This shaft takes torque from either of two change gears in a tiller's oil-filled gearbox and passes it to a 55-tooth wheel (module 2, profile shift -0.3) on a centre distance of 70 mm, with a reduction of 3.67. From the case's mid-plane, right positive, ball bearings 17 x 40 x 12 sit with their inner faces at ±52 mm, a loose spacer of 17.5 mm bore fills -52 to -25, the change gears fill -25 to +28 on 20-tooth splined bores (module 1, 25 degrees, 18 mm inside the teeth), the 55-tooth wheel stands at 30 to 50, and end caps leave room to ±67. It carries 59 Nm in low gear and 102 Nm in reverse, in a jam about 92 and 158 Nm, goes in from the right through the 40 mm bearing bore, and is needed 4,000 times a year.

A reduction of 3.67 from 55 teeth asks for 15 teeth on the shaft. As a loose gear on the same spline, that pinion would have only about 2 mm of steel under its teeth, so I cut it into the shaft. Its tip diameter of 35.2 mm still passes the 40 mm bore.

The teeth carry most in reverse: 102 Nm / 0.015 m = 6.8 kN over 20 mm, about 442 MPa at the root with a form factor of 2.6. Low gear gives 3.9 kN and 256 MPa. That calls for case-hardened 16MnCr5. The journals are ground to 17.01 mm afterwards for a tight bearing fit.

Collars of 24 mm flank the pinion. They lie below its 26.2 mm root, so the hob runs out freely, and they locate the low gear and the right bearing. The spline stops at 18 mm, where a 17 mm neck lets the shaper's cutter run out. That neck is the weakest section in torsion: 59 Nm gives 61 MPa, and a jam 95 MPa. In reverse 102 Nm gives 106 MPa, and a jam 164 MPa.

The model, in CadQuery:

```python
"""Countershaft."""

import math
import cadquery as cq

SIDES = (-1, 1)  # left, right


def polar(r, angle):
    return r * math.cos(math.radians(angle)), r * math.sin(math.radians(angle))


def tan(angle):
    return math.tan(math.radians(angle))


MODULE = 2
FACE = 10
FINAL_FACE = 20
SHIFT = 0.3
BACKLASH = 0.1
FINAL = (15, 55)
SPLINE = 20
LOW_Y = 18
HIGH_Y = -25
FINAL_Y = 30
SHOULDER_Y = 52
B6203 = (17, 40, 12)


def turned(rows, edge=0.8):
    """Round piece with chamfered ends, from rows of (diameter, from z, to z)."""
    points = [(d / 2, z) for d, *ends in rows for z in ends]
    outline = [(0, points[0][1]), *points, (0, points[-1][1])]
    return (
        cq.Workplane("XZ")
        .polyline(outline)
        .close()
        .revolve(360, (0, 0, 0), (0, 1, 0))
        .faces("<Z or >Z")
        .edges()
        .chamfer(edge)
    )


def teeth(count, z0, z1, module=MODULE, shift=0, angle=20):
    """Involute teeth between z0 and z1."""
    r, involute = module * count / 2, lambda a: math.tan(a) - a
    base, tip, root = r * math.cos(math.radians(angle)), r + module * (1 + shift), r - module * (1.25 - shift)
    width = module * (math.pi / 2 + 2 * shift * tan(angle)) - BACKLASH
    middle = (base + tip) / 2

    def flank(radius, k, side):
        half = width / (2 * r) + involute(math.radians(angle)) - involute(math.acos(min(base / radius, 1)))
        return polar(radius, 360 * k / count + side * math.degrees(half))

    left, right = SIDES
    outline = cq.Workplane("XY", origin=(0, 0, z0)).moveTo(*flank(base, 0, left))
    for k in range(count):
        outline = (
            outline.threePointArc(flank(middle, k, left), flank(tip, k, left))
            .lineTo(*flank(tip, k, right))
            .threePointArc(flank(middle, k, right), flank(base, k, right))
            .lineTo(*flank(root, k, right))
            .lineTo(*flank(root, k + 1, left))
        )
        if k < count - 1:
            outline = outline.lineTo(*flank(base, k + 1, left))
    return outline.close().extrude(z1 - z0)


JOURNAL = B6203[0] + 0.01
JOURNAL_END = SHOULDER_Y + B6203[2]
# The core runs on under the teeth.
COUNTERSHAFT = [(JOURNAL, -JOURNAL_END, HIGH_Y), (17, HIGH_Y, LOW_Y + FACE),
                (24, LOW_Y + FACE, SHOULDER_Y), (JOURNAL, SHOULDER_Y, JOURNAL_END)]

result = (
    turned(COUNTERSHAFT)
    .union(teeth(SPLINE, HIGH_Y, LOW_Y, module=1, angle=25))
    .union(teeth(FINAL[0], FINAL_Y, FINAL_Y + FINAL_FACE, shift=SHIFT))
)
```
